- Supports the forearm from below near the elbow, at the rear end of a wrist exoskeleton's frame.
- Datum: on the frame rail's axis; x toward the hand, y toward the thumb, z up.
- Frame rail: Ø7.5, comes from the front and ends at x −4. It has a flat 2.75 above its axis over the last 17.5 and an M3 cross thread at x 3.
- Forearm: its 2 mm foam pad has an outer radius of 37.5 about y 45.9, z −8.8.
- Strap: 20 wide, 1.5 thick, round the forearm at x −32. It pulls with up to 25 N.
- Air union: Ø10.5 with a waist of Ø8.5, 5 long, to be held near the strap and removable by hand.
- Load: 50 N downward at y 45.9, under the arm.
- Worn under a sleeve, against skin at the rims.
- 20 a year, each to one wearer's measure.

The load hangs 45.9 mm beside the rail, so 50 N twists the joint with 2.3 N m. A plain round socket would rely on friction. This one is a D, 19.25 mm deep, with a countersunk cross screw that draws the rail's flat against its roof.

The wall should be strong at the rail and light at the free rim. An outer radius of 41 mm and a bore of 37.5 mm on shifted centres do that: 1.7 mm at the keel, growing toward the neck that hangs from the 14 mm block. The rims are rounded by 0.7 mm for the skin.

The strap runs through two loops with 1.4 mm walls. On one of them sits an open saddle whose 7.5 mm gap snaps over the union's 8.5 mm waist.

PA12 powder printing makes the loops, saddle and shell in one piece to each arm's measure. The cuff stands on end, so that the layers run round the arm.

The part in build123d (millimetres):

```python
"""Elbow cuff."""

import math
from build123d import *

RIM_EDGE, CUFF_CORNER = 0.7, 10.0  # radius on the cuffs' rims, and of their corners on the thumb side
LEAD = 0.4  # lead-in at sockets and bores
PLAY = 0.2  # on each side, in a printed socket
RUN = 0.4  # on each side of what moves past a printed wall
M3_CLOSE = 3.2
M3_SINK = 6.9
RAIL_D = 7.5
RAIL_L = 126.0
RAIL_FLAT, FLAT_L = 2.75, 17.5  # above the axis, at both ends; they key into D-shaped sockets
RAIL_SLOPE = 1.5
RAIL_TIP = (-86.4, -50.0, 72.9)
BLOCK, BLOCK_EDGE = 14.0, 0.7
COLLAR_W, COLLAR_H = 12.0, 11.0
REAR_BLOCK_L, REAR_COLLAR_L = 21.5, 4.5
REAR_BLOCK_AT = 122.0  # its middle, from the rail's tip
CROSS_SCREW_AT, CROSS_SCREW_L, CROSS_HEAD_Z = 7.0, 12.0, 5.6  # from each end of the rail; it draws the flat to the socket's roof, and stands in the floor as a pin
ELBOW_R, ELBOW_AXIS = 41.0, (45.0, -7.0)
ELBOW_BORE, ELBOW_BORE_AXIS = 37.5, (45.9, -8.8)
ELBOW_WRAP, ELBOW_FLARE = 32.0, 62.0  # its end on the thumb side; from this angle the outside runs straight up to the block
ELBOW_FRONT = [(21, -14.7), (25, -15.5), (29.4, -18.6), (33.8, -25), (38.7, -37), (42.3, -43), (47.5, -49)]
ELBOW_REAR = [(-45.5, -49), (-45.5, -38), (-42.5, -31), (-33, -28.8), (-24, -26), (-19, -19.5), (-13, -15.6)]  # under the sleeve
NECK_REAR = [ELBOW_REAR[-1], (-8.7, -14.4), (-6.9, -11), (-8.5, -6)]
NECK_FRONT = [(13.5, -5), (16.2, -12), ELBOW_FRONT[0]]
STRAP_X = -32.0
STRAP_W = 20.0
STRAP_T = 1.5
KEEPER_W, KEEPER_WALL, KEEPER_ANGLES = 6.0, 1.4, (-46.0, 14.0)  # the two loops through which it runs; between them it is bonded to the cuff
UNION_D = 10.5
UNION_WAIST = 8.5
UNION_R = 49.8  # its saddle stands on the strap's first keeper
SADDLE_L, SADDLE_WALL, SADDLE_GAP, SADDLE_PINCH = 4.6, 1.2, 7.5, 0.08
RAIL = Pos(RAIL_TIP) * Rot(0, -RAIL_SLOPE, 0)
ELBOW = RAIL * Pos(-REAR_BLOCK_AT, 0, 0)
STRAP = Pos(STRAP_X, *ELBOW_AXIS)  # on the elbow cuff, like the union
UNION = STRAP * Rot(KEEPER_ANGLES[0], 0, 0) * Pos(0, 0, -UNION_R)
ABOUT = Rot(0, 0, 180)
RAIL_ENDS = [RAIL * ABOUT, RAIL * Pos(-RAIL_L, 0, 0)]  # x runs from each end into the rail


def flowing(points, start, end):
    """A spline through the points that starts and ends along these directions."""
    return Edge.make_spline([Vector(p) for p in points], [Vector(start).normalized(), Vector(end).normalized()], scale=False)


def sunk_hole(clear, sink, length, relief=3.0):
    """Room for a countersunk screw whose head's face lies at z = 0, shank toward -z."""
    with BuildPart() as hole:
        with BuildSketch(Plane.XZ):
            Polygon((0, relief), (0, -length), (clear / 2, -length), (clear / 2, (clear - sink) / 2 + 0.1), (sink / 2, 0.1), (sink / 2, relief), align=None)
        revolve(axis=Axis.Z)
    return hole.part


def rail_socket(depth):
    """Room for an end of the rail, which lies along +x: a D with its lead-in, and the hole of the cross screw."""
    r, roof = RAIL_D / 2 + PLAY, FLAT_L - 2
    with BuildPart() as room:
        with BuildSketch():
            Polygon((-PLAY, 0), (depth + 1, 0), (depth + 1, r + LEAD), (depth, r + LEAD), (depth - LEAD, r), (-PLAY, r), align=None)
        revolve(axis=Axis.X)
        with BuildSketch(Plane.XZ):
            Polygon((-1, RAIL_FLAT), (roof, RAIL_FLAT), (roof + 1.5, RAIL_FLAT + 1.5), (-1, RAIL_FLAT + 1.5), align=None)
        extrude(amount=RAIL_D, both=True, mode=Mode.SUBTRACT)
        with Locations((CROSS_SCREW_AT, 0, CROSS_HEAD_Z)):
            add(sunk_hole(M3_CLOSE, M3_SINK, CROSS_SCREW_L + 1))
    return room.part


def polar(axis, radius, angle, side=1):
    """A point across the arm, so many degrees from the crown (1) or the keel (-1) toward the thumb."""
    return (axis[0] + radius * math.sin(math.radians(angle)), axis[1] + side * radius * math.cos(math.radians(angle)))


def shell(outline, section, radius, axis, side, wrap):
    """A cuff's wall of this section across the arm: as much as the outline covers of a cylinder along x, and no further round than wrap."""
    arc = [(-150, *polar(axis, radius, a, side)) for a in (-110, 0, wrap)]
    skin = (Face.extrude(Edge.make_three_point_arc(*arc), (300, 0, 0)) & outline).faces()[0]
    with BuildPart() as wall:
        thicken(skin, BLOCK * 0.7, both=True)
        rim = wall.faces().sort_by(Axis.Y)[-1]
        fillet(rim.edges().sort_by(SortBy.LENGTH)[:2], CUFF_CORNER)
        extrude(Plane.YZ * section, amount=150, both=True, mode=Mode.INTERSECT)
        sides = wall.faces().filter_by(lambda face: abs(face.normal_at().X) < 1e-6 and face.area > 150)
        fillet([e for face in sides for e in face.edges() if sum(e in other.edges() for other in sides) == 1], RIM_EDGE)
    return wall.part


with BuildPart() as outline:
    with BuildSketch(Plane.XZ):
        with BuildLine():
            front = flowing(ELBOW_FRONT, (1, -0.1), (0.7, -0.7))
            rear = flowing(ELBOW_REAR, (0, 1), (1, 0.3))
            add([front, rear, flowing(NECK_REAR, rear % 1, (-0.5, 1)), flowing(NECK_FRONT, (0, -1), front % 0)])
            Line(NECK_REAR[-1], NECK_FRONT[0])
            Line(ELBOW_FRONT[-1], ELBOW_REAR[0])
        make_face()
    extrude(amount=3 * ELBOW_R, both=True)
with BuildSketch() as section:
    with BuildLine():
        keel = ThreePointArc(*[polar(ELBOW_AXIS, ELBOW_R, a, -1) for a in (ELBOW_WRAP + 2, 0, -ELBOW_FLARE)])
        flare = Line(keel @ 1, keel @ 1 + (keel % 1) * ELBOW_R)
        Polyline(flare @ 1, (ELBOW_AXIS[0], (flare @ 1).Y), keel @ 0)
    make_face()
    with Locations(ELBOW_BORE_AXIS):
        Circle(ELBOW_BORE, mode=Mode.SUBTRACT)
with BuildPart() as block:
    Box(REAR_BLOCK_L, BLOCK, BLOCK)
    chamfer(block.edges(), BLOCK_EDGE)
    with BuildSketch(Plane.YZ.offset(REAR_BLOCK_L / 2)):
        RectangleRounded(COLLAR_W, COLLAR_H, BLOCK_EDGE)
    extrude(amount=REAR_COLLAR_L)
with BuildPart() as saddle:
    with BuildSketch(Plane.YZ):
        Circle(UNION_WAIST / 2 + SADDLE_WALL)
        with Locations((0, UNION_WAIST / 2 + SADDLE_WALL)):
            Rectangle(KEEPER_W - 1, 2 * SADDLE_WALL)
        Circle((UNION_WAIST - SADDLE_PINCH) / 2, mode=Mode.SUBTRACT)
        with Locations((0, -UNION_D / 2)):
            Rectangle(SADDLE_GAP, UNION_D, mode=Mode.SUBTRACT)
    extrude(amount=SADDLE_L / 2, both=True)
with BuildPart() as keeper:
    gap, half = STRAP_T + RUN, STRAP_W / 2 + RUN
    with BuildSketch(Plane.XZ) as loop:
        with Locations((0, 1 - ELBOW_R)):
            Rectangle(2 * (half + KEEPER_WALL), 1 + gap + KEEPER_WALL, align=(Align.CENTER, Align.MAX))
            fillet(loop.vertices().group_by(Axis.Y)[0], KEEPER_WALL)
            Rectangle(2 * half, 1 + gap, align=(Align.CENTER, Align.MAX), mode=Mode.SUBTRACT)
    extrude(amount=KEEPER_W / 2, both=True)
with BuildPart() as cuff:
    add(shell(outline.part, section.sketch, ELBOW_R, ELBOW_AXIS, -1, ELBOW_WRAP))
    add([block.part, UNION * saddle.part, *[STRAP * Rot(angle, 0, 0) * keeper.part for angle in KEEPER_ANGLES]])
    # the rail's socket
    add(ELBOW.inverse() * RAIL_ENDS[1] * rail_socket(RAIL_L - REAR_BLOCK_AT + REAR_BLOCK_L / 2 + REAR_COLLAR_L), mode=Mode.SUBTRACT)

result = cuff.part
```
